A machine's column turns by hand on its base and must return to exactly one working position. Two flanges lie on each other there, each 13 mm thick, with reamed 8 mm holes in line, 74 mm from the column's axis. The part locks them against torque peaks of up to 360 N m, and is lifted out from above by hand for each mould change. The column's flat wall stands 10.8 mm from the hole's axis, and the air carries oil mist. 300 are needed a year.

The torque puts 360/0.074 = 4,860 N across the joint between the flanges. A 7.94 mm shank has 49.5 mm² there, so it sees 98 MPa in shear, which C45 carries. The 0.06 mm of play lets the pin slide in by hand and still finds the position.

The shank is 25 mm long. It passes the upper flange, enters the lower one by 12 mm and ends 1 mm inside its far face. A 2 mm long taper at the tip finds the second hole when the flanges are slightly out of line.

The head is 12 mm across and 24 mm high, enough for finger and thumb. It leaves 4.8 mm to the column's wall, and its flat underside stops the pin on the upper flange. All of it is round, so it is turned from bar, shank first, and blackened.

The part in CadQuery (millimetres):

```python
"""Index pin."""

import cadquery as cq

FLANGE_T = 13
INDEX_D = 8

INDEX_SHANK, INDEX_L = INDEX_D / 2 - 0.03, 2 * FLANGE_T - 1
INDEX_PIN = [(0, -INDEX_L), (INDEX_SHANK - 1, -INDEX_L), (INDEX_SHANK, 2 - INDEX_L), (INDEX_SHANK, 0), (6, 0), (6, 23), (5, 24), (0, 24)]

result = cq.Workplane("XZ").polyline(INDEX_PIN).close().revolve(360, (0, 0, 0), (0, 1, 0))
```
